Rain must not enter the handle of a car-charging connector (IP54, -25 to +40 C) through the joint of its two shells along the finger side; 30,000 seals a year are needed. The groove for the seal is 1.5 mm wide and 2.5 mm deep, lies 1.3 mm in from the handle's outline and follows the finger grooves, and a tongue 1.1 mm wide enters it by 1.3 mm when the shells meet. Measured from the centre of the connector's mouth, the groove starts at the seat of the nose's O-ring, 24.6 mm below the axis and about 41 mm back, turns along the belly, and turns in again to end at the 23 mm hole for the cable boot, centred 196 mm back and 49 mm down.

The seal has to fill a narrow groove that waves along the belly and turns sharply at both ends. I mould it in silicone to that path, so it drops in without being bent round the corners. Silicone also stays soft at -25 C.

The section is 1.2 mm wide and 1.5 mm high. With the shells closed, 2.5 - 1.3 = 1.2 mm of height is left, so the strip is squeezed by 20%. It starts 0.15 mm clear of each groove wall, because squeezed rubber needs somewhere to go: 1.2 x 1.5 / 1.2 = 1.5 mm, which just fills the groove's width. A wider strip would have to squeeze up into the 0.2 mm gaps beside the tongue.

Both ends turn inward. The front one stops on the nose's O-ring and the rear one on the boot's neck, so the rubber parts meet and leave no open piece of joint between them.

CAD program (CadQuery, mm):

```python
"""Belly seal, in its place in the handle.

The origin is the centre of the connector's mouth, with x out of the mouth. The handle lies on its side here:
what is down in use, toward the finger grooves, is +y, and z is up from the joint of the shells.
"""

from math import cos, exp, log1p, pi, radians, sin, tan
import cadquery as cq

FLANGE_Z = (-35, -39)
COLLAR_D = 46
SEAL_CORD = 2
HANDLE = [(-39, -27, 0, 61.5, 34.5, 7), (-50, -27, 0, 62.5, 34.5, 7), (-62, -27, 0, 63.5, 34.5, 7), (-73, -27, 0, 64.5, 33.5, 7),
          (-83, -25, 0, 62.5, 30, 6), (-92, -22.5, 1, 55, 25, 4), (-101, -19.5, 3, 45.5, 21, 3), (-111, -16, 6, 44, 19.5, 2),
          (-120, -12.5, 9, 40, 18.5, 2), (-129, -8.5, 12, 34.5, 18.5, 2), (-139, -4.5, 15, 36.5, 18.5, 2), (-149, -0.5, 18, 31.5, 18.5, 2),
          (-159, 4, 21, 36, 19, 2), (-169, 8.5, 23, 34, 19.5, 2), (-179, 13.5, 24, 35.5, 20.5, 2), (-189, 19.5, 24, 39.5, 21.5, 2),
          (-197, 26.5, 24, 40, 21, 2), (-203, 33.5, 24, 35.5, 18.5, 1)]
REAR_WALL = 4
BOOT_FROM_BACK = 17
SHELL_GROOVE = (1.3, 2.8, 2.5)
SHELL_SEAL = (1.45, 2.65, 1.5)
BOOT_NECK = 23


def handle_plane(x, y, lean):
    """Across the handle: x from the back to the belly, y up, the normal towards the nose."""
    a = radians(lean)
    return cq.Plane(origin=(x, y, 0), xDir=(sin(a), cos(a), 0), normal=(cos(a), -sin(a), 0))


def handle_section(x, y, lean, height, half, flat):
    """Half an oval from the back to the belly, blended into a flat on the back. It reaches a little below the parting."""
    points, below = [], 0.5
    for turn in (k * pi / 20 for k in range(21)):
        reach = half if turn < pi / 2 else height + flat - half
        across, up = half - flat - reach * cos(turn), (half + below) * sin(turn)
        points.append((1.2 * log1p(exp(across / 1.2)) + up * cos(turn) * tan(radians(1.2)), up - below))
    return cq.Workplane(handle_plane(x, y, lean)).spline(points, parameters=list(range(21))).close().val()


def handle_rows():
    """A row between each two keeps the loft fair."""
    beyond = lambda a, b: [2 * u - v for u, v in zip(a, b)]
    given, rows = [beyond(*HANDLE[:2]), *HANDLE, beyond(*HANDLE[:-3:-1])], [HANDLE[0]]
    for four in zip(given, given[1:], given[2:], given[3:]):
        rows += [[(9 * (b + c) - a - d) / 16 for a, b, c, d in zip(*four)], four[2]]
    return rows


# The handle's outside
HULL = cq.Solid.makeLoft([handle_section(*row) for row in handle_rows()])

FRONT = cq.Workplane("YZ", origin=(FLANGE_Z[1], 0, 0))
TAIL = handle_plane(*HANDLE[-1][:3]).toWorldCoords((BOOT_FROM_BACK, 0))  # on the boot's axis
REAR = cq.Workplane(cq.Plane(origin=TAIL, xDir=(0, 0, 1), normal=handle_plane(*HANDLE[-1][:3]).zDir))


def seam_outline(inset, z):
    """The handle's outline on its parting, moved in and raised."""
    parting = HULL.intersect(cq.Face.makePlane(600, 600))
    sides = sorted(cq.Workplane(parting).edges("%BSPLINE").vals(), key=lambda e: e.Center().y)
    steps = [k / 80 for k in range(81)]

    def moved_in(side, way):
        """Points along a side, towards +x (way 1) or -x (way -1), with the inside on the left"""
        points = []
        for t in steps:
            p, d = side.positionAt(t), side.tangentAt(t)
            if d.x * way < 0:
                d = d * -1
            points.append((p.x - inset * d.y, p.y + inset * d.x))
        return sorted(points, key=lambda p: way * p[0])

    back, belly = moved_in(sides[0], 1), moved_in(sides[-1], -1)
    return (
        cq.Workplane("XY", origin=(0, 0, z))
        .moveTo(*back[0])
        .spline(back[1:], parameters=steps, includeCurrent=True)
        .lineTo(*belly[0])
        .spline(belly[1:], parameters=steps, includeCurrent=True)
        .close()
    )


def openings():
    """The seats of the nose's O-ring and collar, and of the boot's neck"""
    seal, collar = COLLAR_D / 2 + 0.8 * SEAL_CORD, COLLAR_D / 2 + 0.15
    return [
        FRONT.workplane(offset=1).circle(seal).extrude(-3.8),
        FRONT.workplane(offset=-2.8).circle(collar).extrude(-4.2),
        REAR.workplane(offset=-1).circle(BOOT_NECK / 2).extrude(REAR_WALL + 2),
    ]


def seam_band(outer, inner, height, z=0.0):
    """Two strips, along the back and the belly, that end on the nose's O-ring and on the boot"""
    big, small = (
        seam_outline(d, z)
        .extrude(height)
        .intersect(FRONT.workplane(offset=-d).rect(300, 300).extrude(-300))
        .intersect(REAR.workplane(offset=d).rect(300, 300).extrude(300))
        for d in (outer, inner)
    )
    band = big.cut(small)
    for opening in openings():
        band = band.cut(opening)
    return band


result = seam_band(*SHELL_SEAL, -SHELL_GROOVE[2]).solids(">Y")
```
